We need a lid for the opening over a survey drone's flight electronics. Measure x forward along the pod's axis and heights from that axis.

The pod has a recess from x -185.3 to 91.3, 54.3 mm to each side, with 12.3 mm corners. It lies 1.15 mm under the outer skin and has a ledge at least 5 mm wide. The lid continues the pod's outside. Half width and top height are 62 and 55 at x -200, 70 and 60 at x -120, and 73 and 65 from x 0 to 115, on a superellipse of power about 3, centred about 12 mm below the axis.

M3 inserts sit 3 mm below the skin at (82, ±22) and (-176, 0), each at the floor of a conical seat 9 mm wide there. A finger notch in the pod lies under the left edge. In the pod's right side, from x -136 to 40, a cooling air outlet opens 58 mm from the axis and must stay clear.

Cruise at 20 m/s sucks on the lid with about 7 N. It is used outdoors, in showers, and opened for service only. 40 a year.

The lid is a piece of the pod's double-curved skin, so it has to match that surface more than it has to be strong. At 40 a year a forming tool would not pay. I print it in PA12 powder and paint it.

It measures 276 x 108 mm with 12 mm corners, which leaves 0.3 mm all round. The skin is 1.1 mm and lies flush in the 1.15 mm recess.

Three screws hold the 7 N, and the single rear one takes half of it. A screw through the bare skin would pull it down into the conical seat, so each hole has a boss, 8.4 mm across and reaching 3 mm below the outside. It stands on the seat's floor, and the screw clamps solid nylon against the insert. An M3 x 8 then has 5 mm of thread in the insert. The holes are 3.4 mm.

The long edges have no screws, and the arch of the skin alone would not keep them down. Between screws 258 mm apart the arched section has about 1100 mm4, and with nylon of 1700 MPa the 7 N would lift its middle by 5 x 0.025 x 258^4 / (384 x 1700 x 1100) = 0.8 mm. The bare 0.3 mm gap would let rain in too. So before it flies, and after each service, silicone grease goes on the ledge under the front and rear edges, and then waterproof tape along both long edges. The skin is wiped clean first, as tape doesn't stick to silicone. On the left the tape is 38 mm wide and covers the finger notch too. On the right it is 19 mm wide and laps the pod by only 4 mm, or it would close the air outlet. That still holds: each edge pulls with at most 7 / (2 x 276) = 0.013 N per mm, and such tape peels at about 0.2 or more. Two shallow round marks lie near the front.

CAD program (build123d, mm):

```python
"""Avionics hatch."""

import math
from functools import cache
from itertools import accumulate
from build123d import *

SEAM = 0.3  # depth of the round marks
MARK_D = 4  # width of the round marks, which only look like flush screw heads
POD = ((-305, 30, -30, 30, 2, 2), (-290, 37, -36, 38, 2.2, 2.1), (-270, 45, -53, 45, 2.5, 2.4), (-245, 53, -68, 50, 2.7, 2.8),
       (-200, 62, -80, 55, 3, 3.4), (-120, 70, -86, 60, 3.2, 3.8), (0, 73, -88, 65, 3.2, 4), (115, 73, -90, 65, 3.2, 4),
       (170, 72, -90, 63, 3.3, 4), (240, 70, -91, 56, 3.5, 4), (300, 64, -88, 44, 3.8, 4), (340, 58, -82, 33, 3.9, 4),
       (369, 52, -74, 22, 3.8, 3.9), (388, 46, -68, 12, 3.7, 3.8), (399, 38, -61, 2, 3.6, 3.6))
HATCH_WALL = 1.1
HATCH_BOSS = 3
AVIONICS_HATCH, AVIONICS_HATCH_HALF = (-185, 91), 54
AVIONICS_SCREWS = ((82, 22), (82, -22), (-176, 0))
AVIONICS_MARKS = ((52, 18),)
UP = (0, 0, 1)
CUT = Mode.SUBTRACT


def one(shape):
    """The result of a boolean as a single shape."""
    return Compound(list(shape)) if isinstance(shape, list) else shape


def less(shape, *tools):
    return one(shape.cut(*tools))


def within(shape, *limits):
    for limit in limits:
        shape = one(shape.intersect(limit))
    return shape


def around(middle, size):
    return middle - size / 2, middle + size / 2


def peg(d, z0, z1):
    return Solid.make_cylinder(d / 2, abs(z1 - z0), Plane((0, 0, min(z0, z1))))


def mark(place):
    return place * peg(MARK_D, -SEAM, 1)


def prism(corners, z0, z1, grow=0.0, radius=0.0):
    outline = Wire.make_polygon([(x, y, z0) for x, y in corners])
    face = Face(outline.offset_2d(grow, kind=Kind.INTERSECTION) if grow else outline)
    return Solid.extrude(face.fillet_2d(radius, face.vertices()) if radius else face, (0, 0, z1 - z0))


def tablet(x, y, z, radius):
    return prism(((x[0], y[0]), (x[1], y[0]), (x[1], y[1]), (x[0], y[1])), *z, radius=radius)


def facing(origin, z_dir, x_dir=None):
    return Location(Plane(origin=origin, x_dir=x_dir, z_dir=z_dir))


def on_skin(shape, origin, way):
    """The place where a line from origin leaves the shape, with z square to the skin."""
    hits = shape.find_intersection_points(Axis(origin, way))
    point, normal = max(hits, key=lambda hit: hit[0].dot(Vector(way)))
    return facing(point, normal)


def top_marks(shape, points, sides=(1,)):
    return [mark(on_skin(shape, (x, side * y, 0), UP)) for x, y in points for side in sides]


def even(rows, count):
    """Rows at even steps, on curves that pass through the given ones and never overshoot them."""
    steps = [math.hypot(b[0] - a[0], max(abs(v - u) for u, v in zip(a[1:4], b[1:4]))) for a, b in zip(rows, rows[1:])]
    rates = [[(v - u) / h for u, v in zip(a, b)] for a, b, h in zip(rows, rows[1:], steps)]
    slopes = [rates[0], *([2 * p * q / (p + q) if p * q > 0 else 0 for p, q in zip(a, b)] for a, b in zip(rates, rates[1:])), rates[-1]]
    starts, out = [0, *accumulate(steps)], []
    for i in range(count):
        run = i * starts[-1] / (count - 1)
        k = max(k for k in range(len(steps)) if starts[k] <= run)
        h = steps[k]
        t = (run - starts[k]) / h
        out.append([(1 + 2 * t) * (1 - t) ** 2 * a + t * (1 - t) ** 2 * h * p + t * t * (3 - 2 * t) * b + t * t * (t - 1) * h * q
                    for a, b, p, q in zip(rows[k], rows[k + 1], slopes[k], slopes[k + 1])])
    return out


def oval(half_a, half_b, full_up, full_down, count=24):
    """Points round a superellipse, from its lowest point."""
    for k in range(count):
        a, b = math.sin(2 * math.pi * k / count), -math.cos(2 * math.pi * k / count)
        power = full_up if b > 0 else full_down
        reach = (abs(a) ** power + abs(b) ** power) ** (-1 / power)
        yield half_a * a * reach, half_b * b * reach


def ring(points):
    return Wire([Edge.make_spline(points, periodic=True, parameters=list(range(len(points) + 1)))])


@cache
def hull(rows, wall=0.0, count=22):
    """A smooth body along x through rows; with wall, the room inside it."""
    rows, sections = even(rows, count), []
    for k, (x, half, bottom, top, full_up, full_down) in enumerate(rows):
        a, b = rows[max(k - 1, 0)], rows[min(k + 1, count - 1)]
        side, under, over = (wall * math.hypot(1, (b[i] - a[i]) / (b[0] - a[0])) for i in (1, 2, 3))
        half, bottom, top = half - side, bottom + under, top - over
        if not wall or min(half, (top - bottom) / 2) > 1.5:
            sections.append(ring([Vector(x, y, (top + bottom) / 2 + z) for y, z in oval(half, (top - bottom) / 2, full_up, full_down)]))
    return Solid.make_loft(sections)


def pod(wall=0.0):
    return hull(POD, wall)


def on_top(points):
    return [on_skin(pod(), (x, y, 0), UP) for x, y in points]


def avionics_zone(grow):
    return tablet((AVIONICS_HATCH[0] - grow, AVIONICS_HATCH[1] + grow), around(0, 2 * (AVIONICS_HATCH_HALF + grow)), (25, 90), 12 + grow)


def hatch(zone, solid, holes, marks):
    with BuildPart() as lid:
        add(within(pod(), zone))
        add(less(pod(HATCH_WALL), *solid), mode=CUT)
        add([*holes, *top_marks(pod(), marks, (1, -1))], mode=CUT)
    return lid.part


# Closed with silicone grease under the front and rear edges and waterproof tape along both long ones, renewed after each service
screws = on_top(AVIONICS_SCREWS)

result = hatch(avionics_zone(0), [p * peg(8.4, -HATCH_BOSS, 0) for p in screws], [p * peg(3.4, -5, 1) for p in screws], AVIONICS_MARKS)
```
